We need the wall that closes one end of the battery bay in a 20 t transfer cart. Charging gas collects under the deck and must not pass into the next bay.

Measure from the corner where the girder's web meets the underside of the deck. The girder's top flange is 15 mm thick and reaches 75 mm out. Its bottom flange has its upper face 385 mm down, and is as thick and as wide. Fillet welds fill the web's corners; allow 8 mm for them. The side skirt stands 815 mm out and ends 593 mm down.

The wall carries up to 20 kN from the deck to the girder. A battery rail is welded to its lowest 50 mm, from 95 to 795 mm out, with 3.7 kN acting 120 mm off the wall's face. No cable passes here. 30 a year.

The wall has two jobs: to stay gas-tight and to carry the deck. One flat plate does both. I laser cut it from 8 mm S355 and leave it without any opening.

Its outline follows the girder closely. It fits under the top flange, touches the web, and passes both flange edges at exactly 75 mm, so the upper half can be seal welded all round. The two inner corners are cut off by only 8 mm. They lie on the girder's fillet welds, and a larger cut would leave a hole to fill. Below the girder the plate runs on to 593 mm, where it backs the rail.

The 20 kN passes into the web over 354 mm: 20,000/(354 × 8) = 7 MPa in shear, and 20,000 × 400/(8 × 354²/6) = 48 MPa in bending if it acts midway out. The rail bends the lower edge most, with the tray drawn out: if only 200 mm of it takes the load, 3,700 × 120/(200 × 8²/6) = 208 MPa. All three stay below the steel's yield of 355 MPa, and a flat plate needs no bending or machining.

CAD program (CadQuery, mm):

```python
"""Battery bulkhead. Seal welded all round its upper half, so that no gas passes to the other bays."""

import cadquery as cq

WIDTH = 2000
DECK_Z = 860
DECK_T = 12
UNDER_DECK = DECK_Z - DECK_T
OVERHANG = 35
CLEARANCE = 230
LEDGE_H = 25
SKIRT_Z = CLEARANCE + LEDGE_H
SKIRT_H = UNDER_DECK - SKIRT_Z
SKIRT_T = 5
INNER_X = WIDTH / 2 - OVERHANG - SKIRT_T
GIRDER_X, GIRDER_H, FLANGE_W, FLANGE_T, WEB_T = 140, 400, 160, 15, 10
GIRDER_Z = UNDER_DECK - GIRDER_H
WEB_Z = GIRDER_Z + FLANGE_T
WEB_X = GIRDER_X + WEB_T / 2
SPAN = INNER_X - WEB_X
SEALED_SNIPE = 8
BULKHEAD_T = 8

foot, toe, snipe = WEB_Z - UNDER_DECK, (FLANGE_W - WEB_T) / 2, SEALED_SNIPE
plate = (
    cq.Workplane("XY")
    .polyline([
        (SPAN, 0),
        (toe, 0),
        (toe, -FLANGE_T),
        (snipe, -FLANGE_T),
        (0, -FLANGE_T - snipe),
        (0, foot + snipe),
        (snipe, foot),
        (toe, foot),
        (toe, -SKIRT_H),
        (SPAN, -SKIRT_H),
    ])
    .close()
    .extrude(BULKHEAD_T)
)

result = plate
```
